Design the piston of a flat pneumatic cylinder, double-acting, at up to 6 bar. Datum: the rear face and the cylinder's axis, mm.
- Bore: oval, 41 x 84.5 with round ends. At 6 bar its flats bulge by about 0.3 midway.
- Rod: a journal of 13.95 passes through and must be able to turn by hand. A shoulder of about 18.5 stands 17.1 from the datum, and a clip holds the rear face. An O-ring on the journal seals at 8.5.
- Seals: two lip seals, 3 wide and 4 high when free, on an oval 34 wide.
- Guide: a split band, 4 wide and 1.5 thick, on an oval 37.7 wide.
- At the end of the opening stroke the rear face lands on two rubber pads, 30 x 16, centred 22 to either side of the axis.

The piston is an oval plate, 40.2 wide and 17 thick. It leaves 0.4 mm to the bore all round, so the metal never touches; the band guides it and the lips follow the bulging flats.

The thickness comes from the rod's shoulder and is just enough for three grooves: 3.4 wide for each seal, 4.2 for the band between them, with lands of 1.5. Strength isn't critical. At 6 bar half the area pushes with 931 N, about 19 mm from the axis, and bends the grooved section beside the rod's hole with about 16 MPa.

So 6061-T6 is enough, and it is light. An oval groove can't be turned, so everything is milled, the grooves with a disc cutter round the edge. The centre is a plain 14 mm hole in which the rod turns; the oval bore keeps the piston itself from turning. The rims of both faces and the hole's mouths have a 0.5 mm chamfer.

The part in CadQuery (millimetres):

```python
"""Piston."""

import cadquery as cq

LEAD_IN = 0.5
BORE_W, BORE_FLAT = 41, 43.5  # 31.0 cm2, as a round bore of 63; the flats bulge 0.3 midway at 6 bar, which the piston's lips follow
PISTON_W, PISTON_T, JOURNAL_D = 40.2, 17, 14
SEAL_AT = (3.2, PISTON_T - 3.2)
SEAL_GROOVE = 3.4
SEAL_ROOT = 34
BAND_AT = PISTON_T / 2
BAND_GROOVE = 4.2
BAND_ROOT = 37.7
PISTON_GROOVES = [(BAND_AT, BAND_GROOVE, BAND_ROOT), *[(z, SEAL_GROOVE, SEAL_ROOT) for z in SEAL_AT]]


def oval(width, z=0, inside=0):
    """The cylinder's section at that width, or a ring of it."""
    sketch = cq.Workplane("XY", origin=(0, 0, z)).slot2D(BORE_FLAT + width, width, 90)
    if inside:
        sketch = sketch.slot2D(BORE_FLAT + inside, inside, 90)
    return sketch


part = (
    oval(PISTON_W)
    .extrude(PISTON_T)
    .faces(">Z")
    .workplane()
    .hole(JOURNAL_D)
    .faces("<Z or >Z")
    .edges()
    .chamfer(LEAD_IN)
)
for z, width, root in PISTON_GROOVES:
    part = part.cut(oval(BORE_W, z, root).extrude(width / 2, both=True))

result = part
```
